This piece is the front of a 125 A, 400 V cable plug: it enters the socket and carries everything else. We need 20,000 a year. Distances run from the insert face.

- **Socket:** shroud 81.5 mm outside, at least 72.5 inside, 75 long; key 6 × 6 mm at 0°.
- **Contact carrier:** 66 mm disc, with a 71.6 mm rim that seats 3.5 behind. Slots 8.6 mm wide, open outward, run through both at the cover's three screws.
- **Cover:** three 3.5 mm thread-forming screws on a 66 mm circle at 36°, 180° and 324°, pulling against faces 17 behind. They take 400 N together.
- **Locking ring:** 100.2 mm bore, 3 mm web, 6.7 to 9.7 behind. Its two lugs, 29 mm wide, pass forward outside 106 mm at 60° and 240°.
- **Face gasket:** 115 mm across and 4 thick, seated 3 behind.
- **Grip:** 86 × 3 thread, end face 9.9 behind, 90.1 mm counterbore for an 85 × 2.5 O-ring. Its 8 mm wide bolt, 47.5 to 49.7 mm from the axis, must lock within 0.15 mm of home.
- **Terminal screws:** they start 29 behind and need side access.

Locked in its socket, the plug must be watertight to IP67, which means 30 minutes under 1 m of water. Expect rain and drops on concrete.

The piece needs toughness, insulation and many features in one, so it is injection moulded in flame-retardant polycarbonate.

Two side slides form the shroud's outside, which therefore needs no draft and keeps 81.5 mm along its length. The bore starts at 72.5 mm and opens forward by 0.6°.

The spigot ends 28 mm behind the insert face, 1 mm short of the terminal screws. Its 86 mm land leaves the O-ring 2.05 mm of radial room, an 18 % squeeze.

The ring runs on a 99.6 mm hub behind a 3.5 mm flange. Two 36° gaps in the flange let the lugs through. The hub has 24 notches, 9.2 mm wide for the 8 mm bolt; at 3 mm pitch they come every 0.125 mm.

Three 8 mm bosses with 3.25 mm holes share the 400 N, with 179 N on the one at 180°, and are ribbed to the wall. Their uneven spacing lets the carrier in one way only. A small bead and a pointed nib on the shroud keep the gasket on.

The part in FreeCAD (millimetres):

```python
"""Front body. The insert face lies at z = 215; the shroud points to +z and the key to +x."""

import FreeCAD as App
import Part
from FreeCAD import Vector
from math import radians, sin, tan

LENGTH = 290
WALL, RIB, DRAFT = 3.5, 2, 0.6
PLAY, EDGE = 0.2, 0.5
SHROUD_R, SHROUD_BORE_R, SHROUD_L = 81.5 / 2, 72.5 / 2, 75
KEY_W, KEY_H, KEY_L = 6, 6, 16
FLOOR = LENGTH - SHROUD_L
SEAT = FLOOR - WALL  # the carrier's rim bears on this plane
RIM_W, LEAD_IN = 1.4, 14
KEY_POCKET_H, KEY_POCKET_L, KEY_WEB = 3, 11, 2
PANEL_W, PANEL_L, PANEL_Z, PANEL_DEPTH = 19, 54, 250, 0.8
BEAD, NIB_W, NIB_R, NIB_T = 0.3, KEY_W, SHROUD_R + KEY_H, 1.2  # they enter the socket's collar and key groove
FLANGE_R = 57.5
GASKET_T, GASKET_PROUD = 4, 1  # a socket squeezes it 25 % before its insert meets the floor
SEAT_R, ROOT_FILLET = 36.5, 1  # the shroud's wall runs on into the flange at full thickness
HUB_R, HUB_H = 49.8, 3.4  # the ring runs on it
NOTCHES, NOTCH_W = 24, 9.2  # the grip locks at every 15 degrees
GROOVE_DEPTH = 2.05
SHOULDER_L = 1.8
BODY_THREAD_R = 43
THREAD_DEPTH = 1.5
SPIGOT_END = 187
SCREW_CIRCLE_R, SCREW_ANGLES = 33, (36, 180, 324)  # uneven, so the carrier fits one way
BOSS_D, BOSS_HOLE, BOSS_END = 8, 3.25, 198
GASKET_FACE = FLOOR + GASKET_PROUD
FLANGE_FRONT = GASKET_FACE - GASKET_T
FLANGE_BACK = FLANGE_FRONT - WALL
MOUTH = FLANGE_BACK - HUB_H
GROOVE_R = BODY_THREAD_R + GROOVE_DEPTH
LUG_R = 53
LUG_ANGLES = (60, 240)
LUG_GAP = 36
MOUTH_R = 53
DISC_R = 33
Z_AXIS = Vector(0, 0, 1)


def draft(height):
    return height * tan(radians(DRAFT))


def outline(*corners):
    """A face in the XZ plane through (x, z) or (x, z, corner radius)."""
    points = [Vector(c[0], 0, c[1]) for c in corners]
    starts, ends, arcs = [], [], []
    for i, corner in enumerate(corners):
        point = points[i]
        if len(corner) == 2:
            starts.append(point)
            ends.append(point)
            arcs.append(None)
            continue
        radius = corner[2]
        back = (points[i - 1] - point).normalize()
        ahead = (points[(i + 1) % len(points)] - point).normalize()
        half = back.getAngle(ahead) / 2
        start = point + back * (radius / tan(half))
        end = point + ahead * (radius / tan(half))
        middle = point + (back + ahead).normalize() * (radius / sin(half) - radius)
        starts.append(start)
        ends.append(end)
        arcs.append(Part.Arc(start, middle, end).toShape())
    edges = []
    for i, arc in enumerate(arcs):
        edges.append(Part.LineSegment(ends[i - 1], starts[i]).toShape())
        if arc:
            edges.append(arc)
    return Part.Face(Part.Wire(edges))


def band(*corners, start=0, angle=360):
    """A ring of that section, or the part of it that begins at the start angle."""
    return outline(*corners).rotated(Vector(), Z_AXIS, start).revolve(Vector(), Z_AXIS, angle)


def around(shape, angles):
    """Copies of a shape, turned about the z axis."""
    return [shape.rotated(Vector(), Z_AXIS, angle) for angle in angles]


def panel_wire(depth):
    inset = depth * tan(radians(30))
    x, z, radius = PANEL_W / 2 - inset, PANEL_L / 2 - inset, 2.5 - inset
    face = outline((-x, PANEL_Z - z, radius), (x, PANEL_Z - z, radius), (x, PANEL_Z + z, radius), (-x, PANEL_Z + z, radius))
    return face.translated(Vector(0, depth - SHROUD_R - EDGE, 0)).OuterWire


def rib_wire(z):
    inset = draft(SEAT - z)
    x1, x2, y = SCREW_CIRCLE_R + inset, bore + 1 - inset, RIB / 2 - inset
    return Part.makePolygon([Vector(x1, -y, z), Vector(x2, -y, z), Vector(x2, y, z), Vector(x1, y, z), Vector(x1, -y, z)])


bore, shoulder = BODY_THREAD_R - WALL, GROOVE_R - PLAY

panel = Part.makeLoft([panel_wire(0), panel_wire(3)], True, True)
panel = panel.cut(Part.makeCylinder(SHROUD_R - PANEL_DEPTH, SHROUD_L, Vector(0, 0, FLOOR)))

key = Part.makeBox(KEY_H + 2 * EDGE, KEY_W, KEY_L, Vector(SHROUD_R - 2 * EDGE, -KEY_W / 2, LENGTH - KEY_L))
key = key.makeFillet(1, [e for e in key.Edges if e.CenterOfMass.x > SHROUD_R + KEY_H - 0.01])
pocket_w = KEY_W - KEY_WEB
for side in (1, -1):
    corner = Vector(SHROUD_R + EDGE, side * KEY_W / 2 - pocket_w / 2, LENGTH - KEY_L / 2 - KEY_POCKET_L / 2)
    key = key.cut(Part.makeBox(KEY_POCKET_H, pocket_w, KEY_POCKET_L, corner))

low, high = NOTCH_W / 2 + draft(HUB_H), NOTCH_W / 2
notch = Part.Face(Part.makePolygon([
    Vector(0, low, MOUTH), Vector(0, high, FLANGE_BACK), Vector(0, -high, FLANGE_BACK), Vector(0, -low, MOUTH),
    Vector(0, low, MOUTH)])).extrude(Vector(FLANGE_R, 0, 0))
notch = notch.common(band(
    (shoulder, MOUTH), (MOUTH_R, MOUTH), (MOUTH_R, FLANGE_BACK), (shoulder + draft(HUB_H), FLANGE_BACK),
    start=-90, angle=180))

# The seam lies behind a screw boss, its rib and a notch
body = band(
    (DISC_R + PLAY, FLOOR), (SHROUD_BORE_R, FLOOR), (SHROUD_BORE_R + draft(SHROUD_L - LEAD_IN), LENGTH - LEAD_IN),
    (SHROUD_R - RIM_W, LENGTH, EDGE), (SHROUD_R, LENGTH, EDGE), (SHROUD_R, FLANGE_FRONT, ROOT_FILLET),
    (LUG_R - EDGE, FLANGE_FRONT), (LUG_R - EDGE, FLANGE_BACK), (HUB_R, FLANGE_BACK), (HUB_R - draft(HUB_H), MOUTH), (shoulder, MOUTH),
    (shoulder - draft(SHOULDER_L), MOUTH - SHOULDER_L), (BODY_THREAD_R, MOUTH - SHOULDER_L), (BODY_THREAD_R, SPIGOT_END + THREAD_DEPTH),
    (BODY_THREAD_R - THREAD_DEPTH, SPIGOT_END), (bore, SPIGOT_END), (bore - draft(FLANGE_BACK - SPIGOT_END), FLANGE_BACK - EDGE, WALL),
    (SEAT_R, SEAT, ROOT_FILLET), (DISC_R + PLAY + draft(WALL), SEAT), start=180)

# A pointed nib and the bead keep the gasket on
nib = Part.Face(Part.makePolygon([
    Vector(SHROUD_R - 1, -NIB_W / 2, GASKET_FACE), Vector(NIB_R, 0, GASKET_FACE), Vector(SHROUD_R - 1, NIB_W / 2, GASKET_FACE),
    Vector(SHROUD_R - 1, -NIB_W / 2, GASKET_FACE)])).extrude(Vector(0, 0, NIB_T))
bead = band(
    (SHROUD_R - RIM_W, GASKET_FACE), (SHROUD_R + BEAD, GASKET_FACE), (SHROUD_R + BEAD, GASKET_FACE + BEAD),
    (SHROUD_R, GASKET_FACE + 4 * BEAD), (SHROUD_R - RIM_W, GASKET_FACE + 4 * BEAD))

# Screw bosses, tied to the wall
boss = Part.makeCone(BOSS_D / 2 - draft(FLOOR - BOSS_END), BOSS_D / 2, FLOOR - BOSS_END, Vector(SCREW_CIRCLE_R, 0, BOSS_END))
rib = Part.makeLoft([rib_wire(SEAT), rib_wire(BOSS_END)], True, True)
hole_l = SEAT - BOSS_END + 1
hole = Part.makeCone(BOSS_HOLE / 2, BOSS_HOLE / 2 - draft(hole_l), hole_l, Vector(SCREW_CIRCLE_R, 0, BOSS_END))

# The flange's rim, with gaps that let the ring's lugs pass
rims = [band(
    (LUG_R - EDGE, FLANGE_FRONT), (FLANGE_R, FLANGE_FRONT), (FLANGE_R - draft(WALL), FLANGE_BACK), (LUG_R - EDGE, FLANGE_BACK),
    start=angle + LUG_GAP / 2, angle=360 / len(LUG_ANGLES) - LUG_GAP) for angle in LUG_ANGLES]

body = body.multiFuse([key, nib, bead] + rims + around(boss, SCREW_ANGLES) + around(rib, SCREW_ANGLES)).removeSplitter()

# Screw holes, and the notches for the grip's bolt
notches = around(notch, [i * 360 / NOTCHES for i in range(NOTCHES)])
body = body.cut([panel] + around(hole, SCREW_ANGLES) + notches).removeSplitter()

result = body
Part.show(result)
```
